At the back of a transport robot, users plug in the mains, turn off the battery and release the brakes. Design the panel that holds these three controls and closes the end of a steel trough.

The trough is 184 mm wide inside, with small bend radii in its lower corners. Its floor is 2 mm thick, with its top at z 55.5 above the ground, and has two slots for tabs, 20.2 x 2.2, centred 30 mm to each side of the middle. A steel plate covers the trough at z 155. Users reach in through a window in the plastic cover, 156 wide and 64 high, centred on the trough at z 106 and about 47 mm outside the panel.

- Mains inlet: snaps into a 27.5 x 32 cut-out in 2 mm sheet; flange 31 x 36.
- Brake switch: snaps into 13 x 19.4 in 2 mm sheet; rim 15 x 21.
- Battery switch: body 40 diameter, two M4 screws 58 apart; flange 74 x 46.

Plugging pushes with about 60 N. Dry rooms; 200 robots a year, one panel each.

Both snap-in parts are made for 2 mm sheet, so that fixes the thickness. A flat laser-cut plate of S235 is enough, welded into the trough; the welds hold its edges against the push of the plug.

It is 183.8 mm wide, and its lower corners are chamfered 3 mm to pass the trough's bends. Two short tabs underneath set its place before welding.

All three controls sit on one line at z 106, the middle of the window. The battery switch is 32 mm to one side, the inlet 42 mm and the brake switch 68 mm to the other. The rim of the brake switch ends at 75.5 mm, inside the window's 78, and stays 3 mm from the inlet's flange. The battery switch has a 41 mm hole and two clinch nuts, so it can be changed from outside.

The part in FreeCAD (millimetres):

```python
"""Service panel. It closes the rear tub; x across, y up, z outward from its outer face."""

import FreeCAD as App
import Part
from FreeCAD import Vector

SERVICE_Z = 106
FLOOR_T = 4
THIN = 2
CLINCH_HOLE = 5.4
TAB, TAB_SHORT, TAB_PLAY = 20, 0.5, 0.2  # a tab ends just short of the far face
SERVICE_TABS = (-30, 30)
FLOOR_Z = 155
TUB_W = 188
TUB_Z = 53.5
INLET_X = 42
SWITCH_X = -32
RELEASE_X = 68
INLET_CUT = (27.5, 32)
SWITCH_D = 40
SWITCH_SCREWS = (-29, 29)
RELEASE_CUT = (13, 19.4)


def tabs(plane, places, t, into=FLOOR_T):
    """Tabs along the plane's x that stand out along its z, on a sheet that lies about its xz."""
    row = [Part.makeBox(TAB, t, into - TAB_SHORT, Vector(x - TAB / 2, -t / 2, 0)) for x in places]
    return [tab.transformed(plane.toMatrix()) for tab in row]


def window(x, size):
    w, h = size
    return Part.makeBox(w, h, THIN, Vector(x - w / 2, SERVICE_Z - h / 2, -THIN))


def hole(x, radius):
    return Part.makeCylinder(radius, THIN, Vector(x, SERVICE_Z, -THIN))


low = TUB_Z + THIN
tenons = tabs(
    App.Placement(Vector(0, low, -THIN / 2), App.Rotation(Vector(1, 0, 0), 90)), SERVICE_TABS, THIN, THIN
)

side = (TUB_W - 2 * THIN - TAB_PLAY) / 2
outline = Part.makePolygon([
    Vector(-side + 3, low, -THIN),
    Vector(side - 3, low, -THIN),
    Vector(side, low + 3, -THIN),
    Vector(side, FLOOR_Z, -THIN),
    Vector(-side, FLOOR_Z, -THIN),
    Vector(-side, low + 3, -THIN),
    Vector(-side + 3, low, -THIN),
])
panel = Part.Face(outline).extrude(Vector(0, 0, THIN))

inlet = window(INLET_X, INLET_CUT)
inlet = inlet.makeFillet(2, [e for e in inlet.Edges if e.BoundBox.ZLength > THIN / 2])
cuts = [inlet, window(RELEASE_X, RELEASE_CUT), hole(SWITCH_X, SWITCH_D / 2 + 0.5)]
cuts += [hole(SWITCH_X + x, CLINCH_HOLE / 2) for x in SWITCH_SCREWS]

panel = panel.cut(cuts).fuse(tenons).removeSplitter()

result = panel
Part.show(result)
```
